The fixed body of a pillow block, holding a ball bearing insert on an axis 54 mm above the machine frame. Offsets run from the insert's mid-plane, minus toward its lock nut.
- Insert: 85 mm sphere, 20 wide. It must tilt 1.5° for alignment, then stay put, and be replaceable with the shaft out.
- A 2.5 mm pin on the insert, level with the axis at -6, reaches radius 43.4; use it to limit creep.
- Two opposite 1.5 mm grease holes in the insert at +6.5, one 27° left of upright seen from the end away from the nut, fed from a 1/4-28 nipple with a 7.5 mm shank.
- Nut 65 mm across, from -12.75 to -22.75, turned with a hook spanner.
- Frame: M12 bolts 142 to 153 mm apart, 24 mm washers.
- Loads: 5 kN across the shaft from any side, 2 kN along it. Outdoors.
- Room: 210 × 60 × 125 mm high.
- 20,000 a year.

At 20,000 a year a thick-walled body with a bored seat is a job for sand-cast iron. Everything outside tapers from the sole, 5.5° on the faces, 1.5° at their waist and 2° at the ends, so the pattern draws.

The seat is turned to 84.99 mm, 0.01 under the sphere, so the insert tilts under force and then holds. Two slots, 25 wide and 89.5 across, open the seat toward the nut. The 20 mm insert enters edgewise and swings square, so no split cap is needed. The pin then stands in one slot and meets its side after 15°.

The slots end 2 mm past the mid-plane. The grease groove, 3 wide at +6.5, therefore keeps a 3 mm land and doesn't leak into them.

A 90 mm recess leaves 12.5 mm round the nut for the spanner's hook. The cast bolt slots are about 22 × 14 at the sole, and hollows in the flanks clear the washers. The sole is pocketed 4 mm deep but stays solid at the bolts.

The model, in CadQuery:

```python
"""Housing. The origin is on the sole, under the insert's mid-plane; Y runs toward the lock nut, so the brief's plus offsets lie at -Y."""

import cadquery as cq
import math

LENGTH, BASE_W, FOOT_H = 190.5, 52.5, 20
AXIS_H, CROWN_R, DOME_R, DOME_ARC = 54, 54, 100, 36
FLANK, DRAFT, END_DRAFT = 25, 5.5, 2
CORNER_R, EDGE_R, ROOT_R = 7, 2, 3
WAIST_W, WAIST_R, WAIST_DRAFT, WAIST_BLEND = 36.5, 170, 1.5, 80
HOLLOW_X, HOLLOW_R, HOLLOW_LEAN = 75, 20, 4
RECESS_D, RECESS_FILLET, CORED_EDGE, SEAT_W = 90, 2, 1, 22
PANEL_L, PANEL_W, PANEL_DEPTH = 32, 10, 0.6
RIDGE_R, RIDGE_FROM, RIDGE_H = 0.5, 1.5, 6.5
BOLT_PITCH, SLOT_L, SLOT_W, SLOT_DRAFT = 147.5, 23, 15, 1.5  # M12 bolts at 140.5 to 154.5
SPHERE_D, SEAT_GRIP = 85, 0.01  # ISO 3228 and ISO 9628; seats and inserts are gauged and paired, 0 to 0.02 tight
SEAT_D, SEAT_MOUTH = SPHERE_D - SEAT_GRIP, 82.6
POCKET_X, POCKET_L, POCKET_W, POCKET_H = 42, 30, 28, 4  # hollow underside, solid under the bolts
LOADING_D, LOADING_W, LOADING_PAST = 89.5, 25, 2  # slots that let the insert in edgewise and take its stop pin
GREASE_Z, GROOVE_D, GROOVE_W = 6.5, 87, 3  # grease groove, off the mid-plane
PORT_LEAN, PORT_Y, PORT_R = 27, -4, 54.4
PAD_D, PAD_H = 9, 3  # the nipple's seat; the eye of its cap's tether is clamped between
PORT_D = 6.35
PORT_DRILL = 5.5
PORT_TAP = 8
PORT_DEPTH = 14
CENTRE = (0, 0, AXIS_H)
INSERT = cq.Plane.named("XZ", CENTRE)
PORT = cq.Location(CENTRE, (0, 1, 0), -PORT_LEAN) * cq.Location((0, PORT_Y, PORT_R))
WAISTS = [
    cq.Location((0, 0, 0), (0, 0, 1), turn) * cq.Location((0, WAIST_W / 2, 0), (1, 0, 0), WAIST_DRAFT)
    for turn in (0, 180)
]


def housing_body(stock):
    """The outside of the casting: a domed arch on two feet, drafted from the sole."""
    wedge = (
        cq.Workplane("XY", origin=(0, 0, -stock))
        .rect(2 * LENGTH, BASE_W + 2 * stock * math.tan(math.radians(DRAFT)))
        .extrude(stock + AXIS_H + CROWN_R + 1, taper=DRAFT)
    )
    for waist in WAISTS:
        wedge = wedge.cut(
            cq.Workplane(cq.Plane(waist)).center(0, WAIST_R).circle(WAIST_R).extrude(2.5 * AXIS_H, both=True)
        )
    wedge = (
        wedge.edges()
        .filter(lambda e: abs(e.Center().x) < LENGTH / 2 and 1 < e.Center().z < AXIS_H + CROWN_R)
        .fillet(WAIST_BLEND)
    )

    flank, half_arc = math.radians(FLANK), math.radians(DOME_ARC / 2)
    dome_x = CROWN_R - DOME_R + DOME_R * math.cos(half_arc)
    dome_y = DOME_R * math.sin(half_arc)
    arch = (
        cq.Workplane(
            cq.Plane(
                origin=CENTRE,
                xDir=(math.cos(flank), 0, math.sin(flank)),
                normal=(-math.sin(flank), 0, math.cos(flank)),
            )
        )
        .moveTo(0, -dome_y)
        .lineTo(dome_x, -dome_y)
        .threePointArc((CROWN_R, 0), (dome_x, dome_y))
        .lineTo(0, dome_y)
        .close()
    )
    crown = arch.revolve(180 - 2 * FLANK, (0, 0), (0, -1))
    leg = arch.toPending().extrude(-LENGTH / 2)
    feet = (
        cq.Workplane("XY", origin=(0, 0, -stock))
        .rect(LENGTH + 2 * stock * math.tan(math.radians(END_DRAFT)), 2 * BASE_W)
        .extrude(stock + FOOT_H, taper=END_DRAFT)
    )
    body = (
        crown.union(leg)
        .union(leg.mirror("YZ"))
        .union(cq.Workplane("XY").box(RECESS_D, BASE_W + 2, AXIS_H, centered=(True, True, False)))
        .union(feet)
        .intersect(wedge)
    )
    body = (
        body.edges()
        .filter(lambda e: abs(e.Center().x) > LENGTH / 2 - CORNER_R and 1 < e.Center().z < FOOT_H - 1)
        .fillet(CORNER_R)
    )

    # Hollows between the ribs, for the bolt heads
    hollow = cq.Workplane(
        obj=cq.Solid.extrudeLinear(
            cq.Wire.makeCircle(HOLLOW_R, cq.Vector(HOLLOW_X, 0, FOOT_H), cq.Vector(0, 0, 1)),
            [],
            cq.Vector(-2 * AXIS_H * math.tan(math.radians(HOLLOW_LEAN)), 0, 2 * AXIS_H),
        )
    )
    body = body.cut(hollow).cut(hollow.rotate((0, 0, 0), (0, 0, 1), 180))
    body = body.edges().filter(lambda e: e.geomType() == "BSPLINE" and abs(e.Center().y) < 1).fillet(EDGE_R)

    # Fillets where the arch meets the feet, then the rounded outline of both cheeks
    body = (
        body.edges()
        .filter(lambda e: abs(e.Center().z - FOOT_H) < 0.1 and abs(e.Center().x) < HOLLOW_X + 1)
        .fillet(ROOT_R)
    )
    cheeks = body.faces().filter(lambda f: abs(f.normalAt().y) > 0.95 and f.BoundingBox().zmin < 1)
    edges = [e for f in cheeks.vals() for e in f.Edges()]
    outline = [e for e in edges if sum(e.isSame(o) for o in edges) == 1 and e.Center().z > FOOT_H - 0.1]
    return body.newObject(outline).fillet(EDGE_R)


def housing_core(seat_d):
    """The cored room: a recess in each face, the seat between them and the loading slots."""
    recesses = (
        cq.Workplane(INSERT)
        .workplane(offset=SEAT_W / 2)
        .circle(RECESS_D / 2)
        .extrude(BASE_W / 2)
        .faces(">Y")
        .edges()
        .fillet(RECESS_FILLET)
        .mirror("XZ", union=True)
    )
    r, y = LOADING_D / 2, LOADING_W / 2
    x = math.sqrt(r**2 - y**2)
    slots = (
        cq.Workplane(INSERT)
        .workplane(offset=LOADING_PAST)
        .moveTo(-x, -y)
        .lineTo(x, -y)
        .threePointArc((r, 0), (x, y))
        .lineTo(-x, y)
        .threePointArc((-r, 0), (-x, -y))
        .close()
        .extrude(-SEAT_W)
        .edges()
        .fillet(RECESS_FILLET)
    )
    return recesses.union(slots).union(cq.Workplane(INSERT).sphere(seat_d / 2))


def crown_panel():
    return (
        cq.Workplane("XY", origin=(0, 0, AXIS_H + CROWN_R + 1))
        .slot2D(PANEL_L, PANEL_W)
        .extrude(-PANEL_W / 2, taper=DRAFT)
        .cut(cq.Workplane(INSERT).cylinder(BASE_W, CROWN_R - PANEL_DEPTH))
    )


def sole_pockets():
    return (
        cq.Workplane("XY", origin=(POCKET_X, 0, -POCKET_H))
        .placeSketch(cq.Sketch().rect(POCKET_L, POCKET_W).vertices().fillet(CORNER_R))
        .extrude(2 * POCKET_H, taper=DRAFT)
        .faces(">Z")
        .edges()
        .fillet(ROOT_R)
        .mirror("YZ", union=True)
    )


def is_recess_rim(edge):
    middle = edge.positionAt(0.5)
    return (
        edge.geomType() != "LINE"
        and abs(edge.Center().y) > SEAT_W / 2 + RECESS_FILLET + 1
        and abs(math.hypot(middle.x, middle.z - AXIS_H) - RECESS_D / 2) < 0.05
    )


def housing_casting(stock=0):
    """With stock: as much is left on the sole, the seat and the nipple's pad."""
    casting = housing_body(stock).cut(housing_core(SEAT_D - 2 * stock))
    casting = casting.edges().filter(is_recess_rim).fillet(CORED_EDGE)
    casting = casting.cut(crown_panel())
    for waist in WAISTS:
        ridge = cq.Plane(waist * cq.Location((0, -RIDGE_R / 4, RIDGE_FROM)))
        casting = casting.union(cq.Workplane(ridge).circle(RIDGE_R).extrude(RIDGE_H))  # marks the centre line
    pad = cq.Solid.makeCone(PAD_D / 2 + PAD_H, PAD_D / 2 - stock, PAD_H + stock)
    casting = casting.union(cq.Workplane(obj=pad.moved(PORT * cq.Location((0, 0, -PAD_H)))))
    bolt_slots = (
        cq.Workplane("XY", origin=(0, 0, FOOT_H))
        .rarray(BOLT_PITCH, 1, 2, 1)
        .slot2D(SLOT_L, SLOT_W)
        .extrude(-stock - FOOT_H, taper=SLOT_DRAFT)
    )
    casting = (
        casting.cut(bolt_slots)
        .edges(
            cq.selectors.BoxSelector(
                (-LENGTH / 2, -SLOT_W / 2 - 1, FOOT_H - 1),
                (LENGTH / 2, SLOT_W / 2 + 1, FOOT_H + 1),
                boundingbox=True,
            )
        )
        .fillet(CORED_EDGE)
    )
    return casting.cut(sole_pockets())


result = (
    housing_casting()
    .cut(cq.Workplane(INSERT).cylinder(BASE_W, SEAT_MOUTH / 2))
    .cut(cq.Workplane(INSERT).workplane(offset=GREASE_Z).cylinder(GROOVE_W, GROOVE_D / 2))
    .cut(cq.Workplane(cq.Plane(PORT)).circle(PORT_D / 2).extrude(-PORT_TAP))
    .cut(cq.Workplane(cq.Plane(PORT)).circle(PORT_DRILL / 2).extrude(-PORT_DEPTH))
)
```
